A battery pack of 134 x 68 x 40 mm and 0.79 kg lies on the floor of a sealed, dry box in a robot that climbs walls and may be carried upside down; this part keeps it there, together with four ribs on the floor, 22 mm high, which stand 0.6 mm from the pack's long sides and stop it sliding out from under the strap. Two bosses for 2.9 mm thread-forming screws stand 75.5 mm to either side of the pack's middle, 8 mm above the floor, and two foam pads, 22 x 20 x 3 mm, lie on the pack 45 mm either side of the middle, to be squeezed to 2 mm. Motors hang 47.5 mm above the floor, the box walls stand 80 mm from the middle, and 20,000 are needed a year.

A strap over the pack's long side reaches both bosses and stays under the motors: its top is 44.5 mm above the floor. It is one ABS moulding, 2.5 mm thick, with two legs and flat feet.

The underside lies 42 mm up, which leaves the pads their 2 mm. They take up the pack's tolerance, so the strap need not fit it exactly. Inside, the legs clear the pack by 0.3 mm at the top and 1 mm at the feet.

Upside down, the pack weighs 7.7 N, half on each pad. With 24 mm from pad to leg and a strap about 22 mm wide, bending is 3.9 x 24 / 23 = 4 MPa, which leaves a margin for knocks. The squeezed pads press on the strap too, whichever way up it is. At 2 mm each must push with more than 3.9 N, which is 9 kPa on its 22 x 20 mm, or the pack leaves the floor when it hangs upside down. Foam of about 20 kPa at 2 mm suits: it pushes with 8.8 N, the weight adds nothing while the pack stays on the floor, and bending is 8.8 x 24 / 23 = 9 MPa, under a quarter of ABS's strength of some 40 MPa. Firmer foam raises the stress, at most in proportion. The strap is 27 mm wide at the feet and narrows upward, because its edges lean 4° where the mould halves shut on each other.

CAD program (CadQuery, mm):

```python
"""Battery clamp."""

import cadquery as cq

SHUT_OFF = 4  # the lean of edges along which the halves of a mould shut on each other
CLEAR = {2.9: 3.3, 3: 3.4, 3.5: 4, 4: 4.5, 4.2: 4.7}
BATTERY = (134, 68, 40)
CLAMP_SCREW_X = 75.5
CLAMP_W = 27
PAD_SET = 2


def make_battery_clamp():
    """A strap over the pack; its origin is on the box's floor."""
    x, high = BATTERY[0] / 2 + 0.3, BATTERY[2] + PAD_SET
    half = [(x + 0.7, 8), (CLAMP_SCREW_X + 4, 8), (CLAMP_SCREW_X + 4, 10.5), (x + 3.1, 10.5), (x + 2.5, high + 2.5)]
    profile = [(x, high), *half, *[(-a, b) for a, b in half[::-1]], (-x, high)]
    block = cq.Workplane("XY").workplane(offset=8).rect(180, CLAMP_W).extrude(high + 3 - 8, taper=SHUT_OFF)
    holes = (
        cq.Workplane("XY")
        .workplane(offset=7)
        .pushPoints([(-CLAMP_SCREW_X, 0), (CLAMP_SCREW_X, 0)])
        .circle(CLEAR[2.9] / 2)
        .extrude(4)
    )
    return cq.Workplane("XZ").polyline(profile).close().extrude(15, both=True).intersect(block).cut(holes)


result = make_battery_clamp()
```
